- Holds the mounting bridge of two casters at a fixed height above the base plate of an indoor robot. Four stand under each bridge, 84 mm to either side of its middle and 44 mm before and behind it; the casters swivel 143 mm to either side.
- The base plate's top and the bridge's underside are 61 mm apart and must stay parallel. Both are 6 mm steel with 6.6 mm holes, in line, for M6 screws 16 mm long.
- A battery's flank passes 12 mm from the post's axis and must slide by freely.
- Load: one caster can carry 363 N, and a bump adds a sideways force of about 220 N, shared by four posts.
- Floors are mopped, so some damp.
- 16,000 a year.

At 16,000 a year this should be a plain bar part that an automatic lathe drops finished. It is turned from 16 mm free-cutting steel, 61 mm long, with square faces that set the bridge's height, and zinc-plated against damp.

With an 8 mm radius it stays 4 mm clear of the battery. If both casters hit a bump at once, each post takes 2 × 220 / 4 = 110 N sideways; even as a cantilever that is 110 × 61 = 6.7 N m, or about 17 MPa. A bump under one caster is a little worse, because it also twists the bridge. Each post's even share is 220 / 4 = 55 N, and the twist of 220 × 143 = 31,460 N mm, over 4 × (84² + 44²) = 35,968 mm², adds 73 N along the push and 38 N across it at the two nearer posts. Together that is 134 N, or 8.2 N m and about 20 MPa, which is still little for steel. Strength does not set the diameter: the wide end faces do, because they keep the post upright when the screws are tight.

Each end has an M6 thread 15 mm deep in a hole 20 mm deep. The screw enters 10 mm after passing the plate, so it never bottoms. Both ends are alike, so the post cannot go in the wrong way up. The edges have 0.5 mm chamfers.

The part in FreeCAD (millimetres):

```python
"""Bridge post."""

import FreeCAD as App
import Part
from FreeCAD import Vector

WALL = 3
BASE_Z = 28
PLATE_Z, PLATE_T = BASE_Z + WALL, 6
FLOOR = PLATE_Z + PLATE_T
CASTER_H = 98
BRIDGE_POST_D = 16

TAP_DRILL = {3: 2.5, 4: 3.3, 5: 4.2, 6: 5, 8: 6.8}
POST_THREAD = 2.5                                      # diameters deep


def post(d, length, thread):
    """A bar with a tapped hole in each end."""
    bar = Part.makeCylinder(d / 2, length)
    bar = bar.makeChamfer(0.5, [e for e in bar.Edges if isinstance(e.Curve, Part.Circle)])
    for z, way in ((0, 1), (length, -1)):
        start, direction = Vector(0, 0, z), Vector(0, 0, way)
        bar = bar.cut(Part.makeCylinder(thread / 2, POST_THREAD * thread, start, direction))
        bar = bar.cut(Part.makeCylinder(TAP_DRILL[thread] / 2, POST_THREAD * thread + 5, start, direction))
    return bar


def make_bridge_post():
    return post(BRIDGE_POST_D, CASTER_H - FLOOR, 6)


result = make_bridge_post()
Part.show(result)
```
